Damp fertilizer bridges over the outlets in a spreader's hopper, and this shaft turns two crossbars that break it up. Heights count from the top of the hopper's floor. The bars are 10 mm in diameter and 160 mm long; they lie 18 and 73 mm up, at right angles to each other. Below, the shaft fits the bore of the disc's hub, 20.03 mm, whose top is 75 mm under the floor. The drive shaft fills that bore up to 119 mm under the floor. An M6 bolt crosses the hub at 98 mm under the floor. On the way the shaft passes a 30 mm hole in the floor and a loose dust ring of 20.3 mm bore. It turns at up to 370 rpm in abrasive, corrosive granules, with no bearing at the top. The maker needs 600 a year.

Granules would scour off any paint, so the shaft is stainless 304. Drawn round bar of 20 mm fits the hub's bore as bought, so nothing is turned: the bar is sawn to 211 mm, drilled and tumbled.

Its lower end stops 1 mm above the drive shaft, so the two never push against each other. A 6.2 mm hole takes the M6 bolt, which both drives the shaft and holds it down.

The upper two holes are 10.1 mm, at right angles, and leave 5 mm of steel on either side of each bar. The bars slide through and are welded. The lower one then passes 13 mm above the floor, and the shaft ends 20 mm over the upper hole's centre line.

With 5 mm free all round in the floor's hole, the shaft doesn't rub when the loaded hopper sinks or sways.

CAD program (FreeCAD, mm):

```python
"""Agitator shaft. z counts up from the middle of the wheels' axle; the top of the hopper's floor is at z = 412."""

import FreeCAD as App
import Part
from FreeCAD import Vector

HUB_BOLT_Z = 314
SMALL_PIN_HOLE = 6.2
JOINT_Z = 293
AGITATOR_TOP = 505
BAR_HOLE = 10.1
BARS_Z = (430, 485)
SHAFT_D = 20


def cross_hole(z, diameter, axis=Vector(1, 0, 0)):
    """A hole right through a shaft or tube that runs along z."""
    centre = Vector(0, 0, z)
    half = Part.makeCylinder(diameter / 2, 100, centre, axis)
    return half.fuse(half.mirror(centre, axis))


shaft = Part.makeCylinder(SHAFT_D / 2, AGITATOR_TOP - JOINT_Z - 1, Vector(0, 0, JOINT_Z + 1))
shaft = shaft.cut(cross_hole(HUB_BOLT_Z, SMALL_PIN_HOLE))
for z, axis in zip(BARS_Z, (Vector(1, 0, 0), Vector(0, 1, 0))):
    shaft = shaft.cut(cross_hole(z, BAR_HOLE, axis))

result = shaft
Part.show(result)
```
